- Soft inner layer of a prosthetic hand. It gives a bare metal mechanism the shape of a hand under a thin outer glove.
- Datum: the front face of the wrist disc, with distances toward the elbow. The disc is 50 mm across and 4 mm thick. A groove of 48 mm diameter runs round it from 1 to 3 mm.
- Outer glove: 1.5 mm thick, 82 mm across the knuckles outside, with its fingertips 161 mm ahead of the datum.
- Inside are finger levers that swing 50° and a thumb that swings 44°. Glove and shell together should take no more than about 0.4 N m from the drive.
- It is pulled on over the finished hand and comes off for repair, but must not creep off the wrist in use.
- 200 a year.

The motor has to bend this layer at every grip, so it must be soft and thin, yet thick enough to hide levers and screw heads. I use silicone with a wall just under 2 mm, which follows the glove's inside at 0.05 mm distance. The drag on the drive has to be measured.

It is moulded over a form and peeled off, so undercuts between the fingers are no obstacle. In the narrow forks there the inside is set back toward the wrist, which keeps material between form and mould.

At the wrist the mouth is thickened inward to a collar about 53 mm across outside. Its seat is 49.6 mm on the 50 mm disc, so it sits under slight tension. A bead of 48.2 mm inside diameter, 1.8 mm wide, drops into the disc's groove and stops the shell from creeping forward. A firm pull stretches it out again, without tools.

The part in FreeCAD (millimetres):

```python
"""Hand shell."""

import math
import FreeCAD as App
import Part
from FreeCAD import Vector

ROLL = 42
DISC_D, DISC_T, DISC_GROOVE_D, DISC_GROOVE = 50, 4, 48, (1, 3)  # the hand shell's bead locks in the groove
SCREW_Y = -12
FRAME_INSIDE, PLATE_T = 20, 2
RADIAL_Y = SCREW_Y - FRAME_INSIDE / 2
LEVER_GAP = 1
FINGER_T = 4
FINGER_PITCH = 22
INDEX_Y = RADIAL_Y - PLATE_T - LEVER_GAP  # inner face of the index lever
MIDDLE_Y = INDEX_Y + FINGER_PITCH
THUMB_Y = (INDEX_Y + MIDDLE_Y - FINGER_T) / 2  # the thumb closes midway between the two fingers
FOREARM_ROWS = [(22, 27.5, -28, 29.5), (30, 28, -28.5, 30.5), (45, 28.5, -27, 32), (64, 29, -26, 35), (98, 30, -26, 40.5), (136, 32, -26, 47), (168, 35, -26.5, 54),
                (190, 38.5, -28, 58.5), (213, 42.5, -27.5, 66.5), (234, 45, -24, 76), (256, 46, -19.5, 85), (280, 46.5, -13.5, 95), (330, 47, 1, 115)]
SHELL_WALL = 2
HATCH_X, HATCH_Y, HATCH_Z, HATCH_SLOPE = 58, -33, -2, 5
HATCH_L = 120
HATCH_H = 27
HATCH_T = 3
HATCH_LEDGE = 2
GLOVE_WALL, CUFF_EDGE, HAND_WALL, CUFF_XS = 1.5, 0.9, 2, (64, 52, 39, 26)
HOUSING_EDGES = [200, 164]  # where the cuff is drawn over the battery housing
WRIST_ROWS = [(15, 28, -27.5, 29), (8.5, 26.3, -26.3, 26.3), (3.5, 28, -28, 28.2), (-1, 27.9, -28, 27.9), (-8, 26, -27, 25)]
SHELL_STRETCH, SHELL_PLAY = 0.2, 0.1  # the hand shell's collar on the wrist disc
PALM_RINGS = [
    [(-22, -29, -1), (-22, -26, 14), (-22, -15, 23), (-22, 1, 26), (-22, 16, 22), (-22, 27, 12), (-22, 32, -2), (-23, 28, -16), (-23, 15, -26), (-22, 1, -28.5), (-22, -14, -27), (-22, -25, -16)],
    [(-38, -33, 1), (-38, -29, 22), (-38, -15, 26), (-38, 2, 27), (-38, 19, 24), (-38, 32, 15), (-38, 37, 2), (-38, 31, -12), (-38, 16, -23.5), (-38, 1, -29), (-38, -15, -31), (-38, -29, -20)],
    [(-55, -35, 3), (-55, -32, 25), (-55, -15, 29), (-55, 3, 29), (-55, 21, 27), (-55, 36, 20), (-55, 41, 7), (-55, 34, -4), (-55, 20, -16), (-55, 6, -25), (-55, -8, -31), (-55, -29, -22)],
    [(-72, -36, 3), (-72, -35, 28), (-72, -16, 31), (-72, 5, 31), (-72, 24, 30), (-72, 40, 26), (-72, 45, 13), (-72, 37, 3), (-72, 22, -4), (-73, 10, -9), (-72, 6, -22), None],
    [(-86, -37, 12), (-86, -34, 30), (-86, -16, 32), (-86, 6, 31), (-84, 25, 29), (-82, 40, 27), (-82, 45, 16), (-84, 39, 7), (-87, 24, 5), (-89, 9, 3), (-91, -5, -3), (-91, -25, -3)],
    [(-98, -37, 22), (-98, -32, 32), (-98, -16, 30), (-98, 6, 29), (-94, 25, 26), (-91, 39, 25), (-92, 43, 16), (-94, 38, 8), (-99, 25, 11), (-104, 6, 13), (-103, -16, 10), (-100, -32, 10)],
]
WEBS = [(-105, -16, 22), (-105, 6, 21), (-99, 25, 18)]
FORKS = [(WEBS[0], (4, 0, -1), (6.5, 0, -1)), (WEBS[1], (4.5, 0, -0.5), (7, 0, -1.5)), (WEBS[2], (3.8, -0.8, 1), (5.1, -1.2, 0.5)),
         (PALM_RINGS[-1][4], (2.8, -0.5, -1.3), (3, -1, -3.5)), (PALM_RINGS[-1][8], (2, -0.5, 2), (4.2, -0.5, 3)), (PALM_RINGS[-1][9], (1.5, 0.5, 1.5), (3.5, 0.5, 3.5))]
DIGITS = [
    ([(-111, -27, 22, 10, 10.5), (-124, -27, 20, 9.5, 10), (-138, -27, 11, 9, 9.5), (-149, -27, 2, 8.8, 8.8), (-156, -27, -3, 7.5, 7)], (-161, -27, -7)),
    ([(-113, -5, 22, 10, 10.5), (-126, -5, 19, 9.5, 10), (-137, -5, 10.5, 9, 9.5), (-146.5, -5, 2, 9, 9.2), (-152.5, -5, -3.5, 8, 8.2)], (-156.5, -5, -8)),
    ([(-110, 16, 19, 9, 9.5), (-120, 16, 14, 8.5, 9), (-127, 16, 7, 8, 8), (-134, 16, -1, 7.7, 7.7), (-138, 16, -6, 6, 6)], (-141, 16, -10)),
    ([(-101, 34, 16, 8, 8.5), (-108, 34, 11, 7.7, 7.7), (-113, 34, 6, 7.7, 7.7), (-118, 34, 1, 7.5, 7.5), (-122, 34, -2, 5.5, 5.5)], (-124, 34, -5)),
]
THUMB_DIGIT = ([(-81.5, -13.5, -22.5, 20, 14.5), (-92.5, THUMB_Y + 1.5, -30, 13, 11.5), (-104.5, THUMB_Y, -37.8, 9.8, 9.5), (-114.5, THUMB_Y, -45, 9.3, 9.3), (-121.5, THUMB_Y, -50.3, 8.7, 8.5)], (-127, THUMB_Y, -54.3))


def polar(radius, angle, centre=(0, 0)):
    return centre[0] + radius * math.cos(math.radians(angle)), centre[1] + radius * math.sin(math.radians(angle))


def forearm_size(x):
    """Half width, lowest and highest z at x, on smooth curves through the rows."""
    rows = FOREARM_ROWS
    k = max(0, min(len(rows) - 2, sum(r[0] <= x for r in rows) - 1))
    a, b, c, d = rows[max(k - 1, 0)], rows[k], rows[k + 1], rows[min(k + 2, len(rows) - 1)]
    step = c[0] - b[0]
    t = (x - b[0]) / step
    return [q + t * t * (3 - 2 * t) * (r - q) + step * t * (1 - t) * ((1 - t) * (r - p) / (c[0] - a[0]) - t * (s - q) / (d[0] - b[0])) for p, q, r, s in zip(a, b, c, d)][1:]


def ease(t):
    t = min(max(t, 0), 1)
    return t * t * (3 - 2 * t)


def forearm_point(x, angle, wall=0):
    """A point of the forearm's skin, or so far under it; angle 0 is the far side, 90 the top. The skin swells to the flat of the battery housing."""
    wide, low, high = forearm_size(x)
    y, z = polar(wide - wall, angle)[0], (low + high) / 2 + polar((high - low) / 2 - wall, angle)[1]
    if y < 0 and wall <= SHELL_WALL:
        flat = HATCH_Y - (x - HATCH_X) * math.tan(math.radians(HATCH_SLOPE)) + (HATCH_T + HATCH_LEDGE) * bool(wall)
        beside = abs(z - HATCH_Z) - HATCH_H / 2 + wall
        share = ease(1 - beside / 11) * ease((x - HATCH_X + 28) / 24) * ease((HATCH_X + HATCH_L + 13 - x - 2 * wall) / 13)
        y += min(flat - y, 0) * share
    return Vector(x, y, z)


def hand_cage(cuff):
    """The cage's points and quads; without the cuff it begins on the wrist disc."""
    points, quads = [], []

    def ring(spots):
        return [None if p is None else points.append(Vector(p)) or len(points) - 1 for p in spots]

    def band(a, b):
        quads.extend(q for q in zip(a, a[1:] + a[:1], b[1:] + b[:1], b) if None not in q)

    def digit(root, rows, tip):
        line = [sum((points[i] for i in root), Vector()) / len(root), *(Vector(r[:3]) for r in rows), Vector(tip)]
        turns = [360 * i / len(root) for i in range(len(root))]
        for k, (*_, wide, high) in enumerate(rows):
            up = Vector(0, 1, 0).cross(line[k + 2] - line[k]).normalize()
            band(root, root := ring([line[k + 1] - Vector(0, polar(wide, t)[0], 0) + up * polar(high, t)[1] for t in turns]))
        end, = ring([tip])
        quads.extend((end, root[i], root[i + 1], root[(i + 2) % len(root)]) for i in range(0, len(root), 2))

    def over_forearm(x, angle):
        spot = forearm_point(x, angle)
        return spot + Vector(0, spot.y, spot.z - sum(forearm_size(x)[1:]) / 2).normalize() * (0.1 + (CUFF_EDGE if x == CUFF_XS[0] else GLOVE_WALL))

    turns = [180 - ROLL - 30 * i for i in range(12)]
    sleeve = [[over_forearm(x, t) for t in turns[:-2] + HOUSING_EDGES] for x in CUFF_XS]
    wrist = [[Vector(x, polar(wide, t)[0], (low + high + polar(high - low, t)[1]) / 2) for t in turns] for x, wide, low, high in WRIST_ROWS]
    roll = App.Rotation(Vector(1, 0, 0), ROLL)
    sections = [[roll.multVec(p) for p in s] for s in (sleeve + wrist if cuff else wrist[2:])]
    rings = [ring(s) for s in sections + PALM_RINGS]
    for a, b in zip(rings, rings[1:]):
        band(a, b)
    rear, middle, front, knuckles = rings[-4:]
    sides = [knuckles[0], *ring(WEBS), knuckles[6]]
    for k, finger in enumerate(DIGITS):
        digit([sides[k], knuckles[1 + k], knuckles[2 + k], sides[k + 1], knuckles[10 - k], knuckles[11 - k]], *finger)
    digit([middle[0], front[0], front[11], front[10], middle[10], rear[10], rear[11], rear[0]], *THUMB_DIGIT)
    return points, quads


def smooth_patches(spots, quads, passes):
    """The 4 x 4 poles of a patch on each quad. Each pass draws the surface nearer to the spots."""
    corners = [(q[i], q[(i + 1) % 4], q[(i + 2) % 4], q[(i + 3) % 4]) for q in quads for i in range(4)]
    edges = {c[:2] for c in corners}
    rim = {a: b for a, b in edges if (b, a) not in edges}
    meet = [4 if v in rim else sum(v in q for q in quads) for v in range(len(spots))]
    shares = [[] for _ in spots]  # what each point of the surface takes from the cage
    for v, after, across, before in (c for c in corners if c[0] not in rim):
        shares[v] += [(w, share / (meet[v] + 5) / meet[v]) for w, share in ((v, meet[v]), (after, 2), (before, 2), (across, 1))]
    for a, b in rim.items():
        shares[b] = [(a, 1 / 6), (b, 4 / 6), (rim[b], 1 / 6)]
    surface = lambda values: [sum(values[w] * share for w, share in row) for row in shares]
    cage = wanted = list(zip(*spots))
    for _ in range(passes):
        cage = [[c + w - s for c, w, s in zip(values, want, surface(values))] for values, want in zip(cage, wanted)]
    corner, cage = [Vector(p) for p in zip(*map(surface, cage))], [Vector(p) for p in zip(*cage)]
    inner = {(v, after): (cage[v] * meet[v] + (cage[after] + cage[before]) * 2 + cage[across]) / (meet[v] + 5) for v, after, across, before in corners}
    beside = {(v, before): inner[v, after] for v, after, _, before in corners}
    edge = lambda a, b: (inner[a, b] + beside[a, b]) / 2 if (a, b) in inner and (a, b) in beside else (cage[a] * 2 + cage[b]) / 3
    return [[[corner[a], edge(a, d), edge(d, a), corner[d]], [edge(a, b), inner[a, b], inner[d, a], edge(d, c)],
             [edge(b, a), inner[b, c], inner[c, d], edge(c, d)], [corner[b], edge(b, c), edge(c, b), corner[c]]] for a, b, c, d in quads]


def bezier_face(poles):
    patch = Part.BezierSurface()
    patch.increase(3, 3)
    for i, row in enumerate(poles, 1):
        for j, pole in enumerate(row, 1):
            patch.setPole(i, j, pole)
    return patch.toShape()


def bezier_edge(poles):
    curve = Part.BezierCurve()
    curve.setPoles(poles)
    return curve.toShape()


def hand_skin(depth, cuff):
    """The glove's outside, or the surface so far under it: its faces and its open edge."""
    spots, quads = hand_cage(True)
    poles = smooth_patches(spots, quads, 4)
    if depth:
        outward = [Vector() for _ in spots]
        forks = {spots.index(Vector(spot)): Vector(glove) + (Vector(shell) - Vector(glove)) * (depth - GLOVE_WALL) / HAND_WALL for spot, glove, shell in FORKS}
        for q, p in zip(quads, poles):
            for v, spot, a, b in zip(q, (p[0][0], p[3][0], p[3][3], p[0][3]), (p[1][0], p[3][1], p[2][3], p[0][2]), (p[0][1], p[2][0], p[3][2], p[1][3])):
                spots[v] = spot
                outward[v] += (a - spot).cross(b - spot).normalize()
        kept, quads = hand_cage(cuff)
        spots = [s + forks[k] if k in forks else s - n.normalize() * (depth if k >= 12 else CUFF_EDGE) for k, (s, n) in enumerate(zip(spots, outward))][-len(kept):]
        spots[:12] = [Vector(kept[0].x, s.y, s.z) for s in spots[:12]]
        poles = smooth_patches(spots, quads, 30)
    return [bezier_face(p) for p in poles], Part.Wire([bezier_edge([row[0] for row in p]) for p in poles[:12]])


def hand_layer(outside, inside, cuff):
    (outer, rim), (inner, mouth) = hand_skin(outside, cuff), hand_skin(inside, cuff)
    edge = Part.makeFace([rim, mouth], "Part::FaceMakerBullseye")
    return Part.makeSolid(Part.makeShell([*outer, *inner, *edge.Faces]))


HAND_SHELL = (GLOVE_WALL + 0.05, GLOVE_WALL + HAND_WALL, False)


def wrist_collar():
    """A ring that thickens the hand shell's mouth, and the wrist disc's seat in it, whose bead locks in the disc's groove."""
    seat, bead, (front, rear) = DISC_D - 2 * SHELL_STRETCH, DISC_GROOVE_D + 2 * SHELL_PLAY, (DISC_GROOVE[0] + SHELL_PLAY, DISC_GROOVE[1] - SHELL_PLAY)
    ring = [(0, -1.5), (DISC_D, -1.5), (DISC_D + 2, rear), (0, rear)]
    room = [(0, -2), (DISC_D - 4, -2), (DISC_D - 4, 0), (seat, 0), (seat, front), (bead, front), (bead, rear), (DISC_D + 1.2, rear), (DISC_D + 1.2, DISC_T), (0, DISC_T)]
    turned = []
    for corners in (ring, room):
        points = [Vector(x, d / 2, 0) for d, x in corners]
        section = Part.Face(Part.makePolygon(points + points[:1]))
        turned.append(section.revolve(Vector(0, 0, 0), Vector(1, 0, 0), 360))
    return turned


ring, seat = wrist_collar()
shell = hand_layer(*HAND_SHELL)
shell = shell.fuse(ring)
shell = shell.cut(seat)

result = shell
Part.show(result)
```
